In a pump for hot acids and slurries, a 22.2 mm ball must shut each of the two delivery checks against 4.1 bar, or 2 bar at 100 °C, and pass 55 L/min when it lifts. Design the seat under it, 1,000 a year, for a bore with a step as datum: 36 mm in diameter above the step, and tapped M32 x 1.5 for 11.5 mm below it. A ball cage, 30.3 mm in diameter and 33 mm long, stands on the seat, has to be centred by it and must end 39 mm above the step; a second cage ends 9 mm below the step and must be kept from rising. Service is from above, with a long key down the bore, and neither metal nor rubber may touch the liquid.

PTFE withstands the acids and is soft enough to seal against a ball. It is turned, because it cannot be injection moulded.

The flange is 35.8 mm across, to slip down the 36 mm bore, and 6 mm thick, which puts the 33 mm cage's top at 39 mm. The threaded stud is 9 mm long, so its end holds down the cage below. Pressure above the shut ball pushes the seat onto its step with up to 0.41 x π/4 x 36² = 417 N, so that joint tightens with load.

A 2 mm rim with a 30.5 mm bore centres the cage. The 16 mm passage carries 55 L/min at 917,000 / 201 = 4.6 m/s. A cone opens it to 19 mm, and the ball touches that cone at 17 mm diameter, away from both edges.

Four pin holes of 2.5 mm, 3.5 mm deep, take the key. They lie on a 24.5 mm circle, outside the sealing cone.

The model, in CadQuery:

```python
"""Seat. The delivery seat; its rim centres the cage."""

from math import radians, tan
import cadquery as cq

M32 = (32, 1.5)
RELIEF = 1.6  # pitches
VALVE_BORE = 36
LOWER_BORE = M32[0] - M32[1]
SLIP = 0.2
SEAT_H = 6
SEAT_STUD = 9
SEAT_RIM = 2
SEAT_BORE = 16
SEAT_CONE = 1.5
SEAT_PIN_D, SEAT_PINS, SEAT_PIN_H = 2.5, 24.5, 3.5  # for a long pin key
SEAT_RISE = SEAT_CONE * tan(radians(50))


def turned(*corners):
    """A round piece about Z from the corners (diameter, z) of its section."""
    return (
        cq.Workplane("XZ")
        .polyline([(d / 2, z) for d, z in corners])
        .close()
        .revolve(360, (0, 0, 0), (0, 1, 0))
    )


def stud(thread, tip, shoulder, nose=0):
    """Corners of an outside thread, z rising: a plain nose, a lead-in chamfer, and a relief at the shoulder."""
    d, pitch = thread
    way, root = (1 if shoulder > tip else -1), d - 1.4 * pitch
    start, relief = tip + way * nose, shoulder - way * RELIEF * pitch
    corners = [(root, start), (d, start + way * 0.4 * pitch), (d, relief), (root, relief), (root, shoulder)]
    return ([(root, tip)] * bool(nose) + corners)[::way]


bore = VALVE_BORE
thread = M32
rim = SEAT_RIM

d = bore - SLIP
top = [(d, SEAT_H + rim), (LOWER_BORE, SEAT_H + rim), (LOWER_BORE, SEAT_H)] if rim else [(d, SEAT_H)]
seat = turned(
    (SEAT_BORE, -SEAT_STUD),
    *stud(thread, -SEAT_STUD, 0),
    (d, 0),
    *top,
    (SEAT_BORE + 2 * SEAT_CONE, SEAT_H),
    (SEAT_BORE, SEAT_H - SEAT_RISE),
)
pins = (
    cq.Workplane("XY", origin=(0, 0, SEAT_H))
    .polarArray(SEAT_PINS / 2, 0, 360, 4)
    .circle(SEAT_PIN_D / 2)
    .extrude(-SEAT_PIN_H)
)

result = seat.cut(pins)
```
